The lid of a small contact block keeps its sliding carrier down and carries the wires that pass over it. Datum: front end of the case x = 0, line of the contacts y = z = 0 (mm).
- Case: 34.9 long, open 7 wide along the top, with ledges at z 7.1. Below them a slot for the carrier, 4.9 wide at the ledges and 4.8 at z 3.75, runs through the end walls and partitions. Two hollow partitions at x 11.3 and 23.6 have gaps 2.2 wide, which must be filled above the carrier.
- Each gap ends in a floor, underside z -5.5, with two windows 2 x 1.7 at y ±4.45.
- Carrier: 4.4 wide, top z 3.6; it slides 3.5 along x and must not lift or drag.
- Terminal lands beside the lid at z 8.3; wires cross from one to the other.
- Fitted without tools or loose parts.
- 600 V between poles; 30,000 a year.

Since the lid lies between live poles, it needs a flame-retardant resin of CTI 600, here glass-filled PBT. Moulding makes plate, keel, webs and hooks in one piece.

The plate is 1.2 mm thick and 6.6 mm wide. On its ledges it lies level with the terminal lands, so wires cross no step. A keel 1.2 mm wide runs down to z = 3.75, which leaves the carrier 0.15 mm of play.

A web 2 mm thick fills the middle of the gap in each partition. It straddles the carrier with two legs, and each leg ends in a hook that catches 0.4 mm under the case floor. The legs are free over 9.4 mm and 1.2 mm thick at the root, so snapping in strains them by 1.5 x 1.2 x 0.4 / 9.4² = 0.8 %, which this stiff resin stands for one assembly. The barbs need no slides in the mould: nothing of the lid lies above them, so the upper half reaches down outside the legs and forms their catching faces.

The model, in CadQuery:

```python
"""Block lid. Floor of the wireway; its keel holds the carrier down, and a web with two hooks stands in each partition. The front end of the case is at x = 20.6"""

import cadquery as cq

DRAFT = 0.6
PLAY = 0.15
CASE_X0 = 20.6
CASE_W = 19.4
CASE_END = 1.5
POLE_PITCH = 12.3
PARTITION = 5
PARTITION_CORE = 2.2
CASE_Z0 = -5.5
LAND_Z = 8.3
LID_T = 1.2
HOOK_Y, HOOK_T, HOOK_BITE, HOOK_NOSE = 5.3, 1.1, 0.4, 1.6
CARRIER_W = 4.4
CARRIER_TOP = 3.6
STRIP_W = 5.6
CONTACT_Y = 6.3
CHAMBER_L = POLE_PITCH - PARTITION
CHAMBERS = [CASE_X0 + CASE_END + i * POLE_PITCH for i in range(3)]
PARTITIONS = [(x - PARTITION / 2, 0) for x in CHAMBERS[1:]]
CASE_X1 = CHAMBERS[2] + CHAMBER_L + CASE_END
GUIDE_W = CARRIER_W + 2 * PLAY
WIREWAY_W = 2 * CONTACT_Y - STRIP_W


def mirrored(half):
    """The corners of an outline that is symmetric about the x axis, anticlockwise."""
    return [(x, -y) for x, y in half] + half[::-1]


under, keel, catch = LAND_Z - LID_T, CARRIER_TOP + PLAY, CASE_Z0 - PLAY
upright = cq.Plane(origin=(0, 0, 0), xDir=(0, 0, 1), normal=(1, 0, 0))
gap = (
    cq.Workplane(upright)
    .polyline(mirrored([(catch - HOOK_NOSE, HOOK_Y - HOOK_T), (keel, HOOK_Y - HOOK_T - 0.15)]))
    .close()
    .extrude(PARTITION_CORE, both=True)
)
core = (
    cq.Workplane("XY", origin=(0, 0, LAND_Z))
    .rect(PARTITION_CORE - 0.2, CASE_W)
    .extrude(catch - HOOK_NOSE - LAND_Z, taper=DRAFT)
)
web = (
    cq.Workplane(upright)
    .polyline(mirrored([(catch - HOOK_NOSE, HOOK_Y - 0.3), (catch - 0.4, HOOK_Y + HOOK_BITE), (catch, HOOK_Y + HOOK_BITE),
                        (catch, HOOK_Y - 0.05), (LAND_Z, HOOK_Y - 0.05)]))
    .close()
    .extrude(PARTITION_CORE, both=True)
    .cut(gap)
    .intersect(core)
)

floor = cq.Workplane("XY", origin=((CASE_X0 + CASE_X1) / 2, 0, under))
keel_l = CASE_X1 - CASE_X0 - 2
rib = floor.rect(keel_l, LID_T).extrude(keel - under, taper=1)
ends = floor.rarray(keel_l, 1, 2, 1).rect(LID_T, GUIDE_W).extrude(keel - under, taper=1)
lid = (
    floor.rect(CASE_X1 - CASE_X0 - 2 * PLAY, WIREWAY_W - 0.4)
    .extrude(LID_T)
    .edges("|Z")
    .fillet(0.6)
    .union(rib.union(ends))
)
for x, y in PARTITIONS:
    lid = lid.union(web.translate((x, y, 0)))

result = lid
```
